After a motor's stator is wound, each slot is still open toward the rotor, and a loose turn could reach the moving part.
- The slot is lined with film, whose two lips leave a gap 1.7 mm wide along the opening.
- Just behind the lips the lined slot is 5.5 mm wide and widens outward.
- Lips' inner faces: 21.75 mm from the axis. Wire begins at 22.2 mm.
- The liner is 80.9 mm long, and the gap must be closed over all of it.
- The piece is pushed in lengthways from one end, past finished coils, without scraping their enamel.
- It must insulate, stand 135 °C, and stay put until resin is poured.
- 12,000 a year.

Only 0.45 mm lies between lips and wire, which rules out a moulded or pultruded bar. A flat strip of the same kind of film as a slot lining does it: polyester faced with aramid paper, cut on a steel-rule die.

I make it 0.35 mm thick. That is stiff enough to push 81 mm along the slot and leaves 0.1 mm to the wire. At 5 mm wide it has about a quarter of a millimetre to spare on each side and overlaps each lip by 1.65 mm, so it cannot slip out through the gap. It is as long as the liner, 80.9 mm, and the gap stays closed at the cuffs as well. The corners are rounded to 1 mm, so that the leading end slides past the coils without digging into the enamel. The wire behind keeps it close to the lips, but with 0.1 mm of play nothing grips it lengthways, and it could slide out of place before the resin is poured. So once it lies flush with the liner at both ends, a drop of class F epoxy at each end must bond it to the lips, and harden before the stator is moved.

CAD program (OpenSCAD, mm):

```openscad
// Slot wedge.

$fn = 96;

SHEET_T = 0.35;
SHEETS = 214;
STACK_L = SHEETS * SHEET_T;
SLOT_TOP = 21.5;
LINER_T = 0.25;
CUFF = 3;
// closes the slot behind the liner's lips
WEDGE_W = 5;
WEDGE_T = 0.35;
WEDGE_R = 1;
LINER_L = STACK_L + 2 * CUFF;

module slot_wedge() {
    translate([SLOT_TOP + LINER_T, 0, 0])
        rotate([90, 0, 90])
            linear_extrude(height = WEDGE_T)
                translate([-WEDGE_W / 2, 0])
                    offset(r = WEDGE_R) offset(delta = -WEDGE_R)
                        square([WEDGE_W, LINER_L]);
}

slot_wedge();
```
